Job: pass a motor's torque from a toothed belt to the input shaft of a strain wave reducer in a robot's wrist.

- Belt: HTD 3M, 435 mm long, 6 mm wide. The motor's pulley has 36 teeth and flanges, 154.4 mm away.
- The reducer must turn at three quarters of the motor's speed.
- Shaft: 10 mm, 19.7 mm long beyond its shoulder, with two flats 0.5 mm deep at 90 degrees to each other, centred 11 mm from the shoulder.
- The belt's middle runs 3.7 mm from the shoulder.
- Up to 2.5 N m, reversing, at up to 3,600 rpm.
- The shaft's outer end is open to the fitter until a cover goes on.
- 300 a year, in a closed, dry housing.

Three quarters of the speed from 36 teeth calls for 48. The outside is then 45.08 mm, and 2.5 N m pulls the belt with about 110 N. That is light work, so the pulley is aluminium, which also keeps down the inertia on the fast side of the reducer. It is turned, the grooves are milled, and anodising hardens the teeth against the belt.

The toothed part is 7.4 mm wide, 0.7 mm more than the belt on each side. It has no flanges, since those on the motor's pulley guide the belt, and a plain rim lets the belt slip on sideways.

A 24 mm hub faces outward, where a key can reach its screws. Two M4 set screws stand on the shaft's flats, so torque doesn't rest on friction alone. The hub's wall gives each 7 mm of thread.

The part in FreeCAD (millimetres):

```python
"""Pitch pulley."""

import math
import FreeCAD as App
import Part
from FreeCAD import Vector

PITCH_INPUT_D = 10
BELT_PITCH = 3
BELT_LAND = 0.38
PULLEY_GROOVE = 2
PULLEY_DEPTH = 1.28
PULLEY_FACE = 7.4
PULLEY_HUB = 7
SET_SCREW = 4

# origin on the toothed end
teeth = 48
bore = PITCH_INPUT_D
hub = 24
length = 14.5
edge = 0.3

set_screw_z = length - PULLEY_HUB / 2
pulley_d = round(teeth * BELT_PITCH / math.pi - 2 * BELT_LAND, 2)


def half_section():
    """Half section of a round piece, its outer corners chamfered."""
    inner, rim, neck = bore / 2, pulley_d / 2, hub / 2
    points = [
        (inner + edge, 0),
        (rim - edge, 0),
        (rim, edge),
        (rim, PULLEY_FACE - edge),
        (rim - edge, PULLEY_FACE),
        (neck, PULLEY_FACE),
        (neck, length - edge),
        (neck - edge, length),
        (inner + edge, length),
        (inner, length - edge),
        (inner, edge),
    ]
    points.append(points[0])
    return Part.Face(Part.makePolygon([Vector(r, 0, z) for r, z in points]))


def pulley_grooves():
    r = PULLEY_GROOVE / 2
    bottom = pulley_d / 2 - PULLEY_DEPTH
    outside = pulley_d / 2 + PULLEY_DEPTH
    z = -1
    a = Vector(outside, r, z)
    b = Vector(bottom + r, r, z)
    c = Vector(bottom + r, -r, z)
    d = Vector(outside, -r, z)
    profile = Part.Wire([
        Part.LineSegment(a, b).toShape(),
        Part.Arc(b, Vector(bottom, 0, z), c).toShape(),
        Part.LineSegment(c, d).toShape(),
        Part.LineSegment(d, a).toShape(),
    ])
    groove = Part.Face(profile).extrude(Vector(0, 0, PULLEY_FACE + 2))
    return [groove.rotated(Vector(0, 0, 0), Vector(0, 0, 1), i * 360 / teeth) for i in range(teeth)]


def set_screw_holes():
    return [Part.makeCylinder(SET_SCREW / 2, hub / 2 + 1, Vector(0, 0, set_screw_z), direction)
            for direction in (Vector(1, 0, 0), Vector(0, 1, 0))]


blank = half_section().revolve(Vector(0, 0, 0), Vector(0, 0, 1), 360)
wheel = blank.cut(pulley_grooves())
wheel = wheel.cut(set_screw_holes())

result = wheel.removeSplitter()
Part.show(result)
```
